This piece carries a 2.8 kg geared motor on a conveyor deck. The datum is the gearbox's mounting face on the shaft axis; the gearbox lies behind it.

- Gearbox: a 49.98 mm spigot stands 6 mm forward. Four M5 screws on a 70 mm circle, at 45°, come from behind and reach 6 mm forward.
- Deck: 60 mm below the axis. M6 holes are 16.5 mm behind the datum, 20.5 mm to each side, and 82.5 mm behind on the centre line. The unit must shift 6 mm each way along the shaft.
- Room: a sprocket turns from 14 mm forward of the datum. Gearbox and motor reach 31 mm below the axis.
- Load: chain pull of up to 820 N in any direction across the shaft, 32.4 mm forward. The weight acts 88 mm behind.

Expect dust and splashes. We need 3,000 a year.

An L does the job: an upright on the gearbox face and a foot running back under the unit, so nothing reaches toward the sprocket except the 9 mm wall. I choose ductile iron, sand-cast and then milled. It is painted against the splashes, with the bore, the threads and the gearbox's face masked. The 8.3 mm inner radius lets a 16 mm cutter run along the corner.

An upward pull is worst. At the forward limit it bends the foot at its front screws: 820 N × 54.9 mm plus 1.8 N m of weight, on 600 mm³, is 78 MPa. Beside the bore the upright keeps 10 mm of width, and half of its 25 N m gives 94 MPa. This iron takes both.

The M5 threads go through the wall, and a chamfer leads the spigot in. The foot slots are 6.6 × 21 mm and lie along the shaft, which gives 7.2 mm each way. The front pair has milled seats that cut into the corner radius, so that washers lie flat at the 6 mm limit.

CAD program (CadQuery, mm):

```python
"""Bracket. The origin is the brief's datum; x points up from the deck, and z to the rear."""

from math import cos, radians, sin
import cadquery as cq

LEAD_IN = 0.5


def polar(radius, angle):
    return radius * cos(radians(angle)), radius * sin(radians(angle))


def pinwheel(a, b):
    return [(a, b), (-b, a), (-a, -b), (b, -a)]


SQUARE = 60
SPIGOT_D = 50
BOLT_CIRCLE = 70
BOLTS = pinwheel(*polar(BOLT_CIRCLE / 2, 45))
FOOT_L, BRACKET_WALL, AXIS_HEIGHT, BRACKET_CORNER = 110, 9, 60, 2
BRACKET_FILLET = 8.3  # a little over the cutter's radius
SLOT_W, SLOT_L, SLOTS = 6.6, 21, [(-20.5, 16.5), (20.5, 16.5), (0, 82.5)]  # for M6; across, and behind the upright
SPOT_W, SPOT_L, SPOT_DEPTH = 16.5, 26, 0.4

top, sole = SQUARE / 2, -AXIS_HEIGHT

bracket = (
    cq.Workplane("XZ")
    .polyline([
        (sole, -BRACKET_WALL),
        (top, -BRACKET_WALL),
        (top, 0),
        (sole + BRACKET_WALL, 0),
        (sole + BRACKET_WALL, FOOT_L - BRACKET_WALL),
        (sole, FOOT_L - BRACKET_WALL),
    ])
    .close()
    .extrude(SQUARE / 2, both=True)
    .edges(cq.selectors.NearestToPointSelector((sole + BRACKET_WALL, 0, 0)))
    .fillet(BRACKET_FILLET)
    .faces(">X")
    .edges("|Z")
    .chamfer(BRACKET_CORNER)
)

bores = (
    cq.Workplane("XY")
    .circle(SPIGOT_D / 2)
    .pushPoints(BOLTS)
    .circle(5 / 2)
    .extrude(-BRACKET_WALL)
)
bracket = (
    bracket.cut(bores)
    .edges(cq.selectors.NearestToPointSelector((0, 0, 0)))
    .chamfer(LEAD_IN)
)

slots = (
    cq.Workplane("YZ", origin=(sole, 0, 0))
    .pushPoints(SLOTS)
    .slot2D(SLOT_L, SLOT_W, 90)
    .extrude(BRACKET_WALL)
)
spots = (
    cq.Workplane("YZ", origin=(sole + BRACKET_WALL - SPOT_DEPTH, 0, 0))
    .pushPoints(SLOTS[:2])
    .slot2D(SPOT_L, SPOT_W, 90)
    .extrude(BRACKET_FILLET)
)

result = bracket.cut(slots).cut(spots)
```
